Each tracked robot has two of these, 20 a year in all, crossing its hull through 8.4 mm bores at the front and through slots 8.4 mm high, with 4.5 mm of travel, at the rear, and carrying an idling plastic sprocket at each end in wet grit. Measured from the middle, a sprocket's hub has a 5 mm reamed bore and runs from 48.5 to 57 mm, followed by a loose collar 6 mm long with a 5.2 mm bore, a washer and an M3 screw; the sprocket must stay free when that screw is tight. M3 screws at 30 mm either side of the middle hold the axle in the hull, or draw it back to tension the tracks, and one track can pull with 47 N at 54.5 mm.

Wet grit and a plastic bore call for a smooth, rustproof journal, so the axle is turned from 303 stainless bar, which also cuts and taps well.

The body is 8 mm, to suit the hull's bores and slots. It ends in shoulders 48.3 mm from the middle, where 4.9 mm journals begin, 0.1 mm under the sprocket's bore. Each journal is 14.9 mm long, while hub and collar take 14.5 mm. The washer therefore seats on the axle's end, and the sprocket keeps 0.4 mm of end play however tight the screw is.

Both ends are tapped M3, 7 mm deep. Two M3 cross holes at 30 mm take the hull's screws. The weakest section is there: 47 N x 24.5 mm = 1,150 N mm over about 22 mm³ gives 52 MPa, far below yield.

The part in build123d (millimetres):

```python
"""Axle. Its cross holes take the lock screws at the front and the tension screws at the rear."""

from build123d import *

HIGH = (Align.CENTER, Align.CENTER, Align.MAX)
SIDES = (-1, 1)  # left, right
M3 = 3
M3_CORE = 2.5
LEAD_IN = 0.3
FACE = 5
ROAD_HUB_LENGTH = 3.5  # on the inner side
SPROCKET_Y = 52
COLLAR_LENGTH = 6
AXLE_D = 8
AXLE_THREAD = 7
AXLE_DRILLED = 9
CROSS_Y = 30
JOURNAL, RUNNING_PLAY, END_PLAY = 5, 0.1, 0.2
AXLE_SHOULDER = SPROCKET_Y - ROAD_HUB_LENGTH - END_PLAY
AXLE_END = SPROCKET_Y + FACE + COLLAR_LENGTH + END_PLAY

with BuildPart() as axle:
    Cylinder(AXLE_D / 2, 2 * AXLE_SHOULDER)
    chamfer(axle.edges().filter_by(GeomType.CIRCLE), LEAD_IN)
    Cylinder((JOURNAL - RUNNING_PLAY) / 2, 2 * AXLE_END)
    chamfer(axle.edges().group_by(Axis.Z)[0] + axle.edges().group_by(Axis.Z)[-1], LEAD_IN)
    with Locations(Pos(0, 0, AXLE_END), Pos(0, 0, -AXLE_END) * Rot(180, 0, 0)):
        Cylinder(M3 / 2, AXLE_THREAD, align=HIGH, mode=Mode.SUBTRACT)
        Cylinder(M3_CORE / 2, AXLE_DRILLED, align=HIGH, mode=Mode.SUBTRACT)
    with Locations(*(Pos(0, 0, s * CROSS_Y) * Rot(0, 90, 0) for s in SIDES)):
        Hole(M3 / 2)

result = axle.part
```
